Bottom pivot of a glass cabinet door, carrying all its weight: 3 kg, so 30 N down and about 20 N sideways. 4,000 a year.

Heights are from the door's bottom edge, positive upward.

The cabinet's ledge lies at −4 mm and is 1.2 mm thick with a 6.3 mm hole. A nylon washer, 12 mm outside, 6.4 mm bore and 1.6 mm thick, lies on it.

In the door the pin passes an end plate from 0 to 1.2 mm and a guide plate from 11.7 to 12.9 mm, both with 6.3 mm holes. It goes in from below and must stay in the door when the door is lifted off; use a DIN 6799 clip for a 4 mm groove, 0.7 mm thick.

The door must sit at its height without adjustment, and turn freely by hand for years without oil.

The door's height is set by whatever fills the 4 mm under it. The washer takes 1.6 mm, so the pin has a collar 2.4 mm thick and 9 mm across. On the washer it bears on about 31 mm², and 30 N gives about 1 MPa, light work for dry nylon.

A collar, a groove and a straight shank make this a turned part. I use free-cutting steel 11SMnPb30, parted off the bar and zinc plated.

The shank is 6 mm in diameter. It reaches 11 mm below the door, so 7 mm goes into the ledge, with a 0.5 mm chamfer to find the hole. Above, it runs 16 mm up, through both plates. The 20 N sideways acts at the ledge, 5.2 mm below the end plate, and the plates are 11.7 mm apart: the guide plate steadies the pin with up to 20 × 5.2 / 11.7 = 9 N, and the end plate takes up to 29 N the other way.

The groove is 4 mm in diameter and 0.75 mm wide. It holds the clip 0.6 mm above the guide plate: enough play to fit it, too little for the pin to drop.

The model, in OpenSCAD:

```openscad
// Lower pin. z = 0 is the bottom of the door. The collar runs on a nylon washer;
// the shank stands in the door's end plate and guide plate.

$fn = 96;
eps = 0.01;

SHEET = 1.21;
DOOR_GAP = 4;
PIN = 6;
PIN_OUT = 11;
PIN_STROKE = 8.5;
SPRING_PIN_D = 2;
GUIDE_TOP = SHEET + SPRING_PIN_D + PIN_STROKE;  // underside of the guide plate; the door's sprung upper pin has the same guide, and sets this height
THRUST = [12, 6.4, 1.6];
GROOVE = [4, 0.75];
E_CLIP = [9, 0.7];
PIN_COLLAR = [9, DOOR_GAP - THRUST[2]];  // of the lower pin
PIN_SHANK = 16;
E_CLIP_Z = GUIDE_TOP + SHEET + 0.6;
CHAMFER = 0.5;

module pin() {
    rotate_extrude()
        polygon([
            [0, -PIN_OUT],
            [PIN / 2 - CHAMFER, -PIN_OUT],
            [PIN / 2, -PIN_OUT + CHAMFER],
            [PIN / 2, PIN_SHANK],
            [0, PIN_SHANK]
        ]);
}

module collar() {
    translate([0, 0, -PIN_COLLAR[1]])
        cylinder(d = PIN_COLLAR[0], h = PIN_COLLAR[1]);
}

module groove() {
    translate([0, 0, E_CLIP_Z + (E_CLIP[1] - GROOVE[1]) / 2])
        difference() {
            cylinder(r = PIN, h = GROOVE[1]);
            translate([0, 0, -eps])
                cylinder(d = GROOVE[0], h = GROOVE[1] + 2 * eps);
        }
}

difference() {
    union() {
        pin();
        collar();
    }
    groove();
}
```
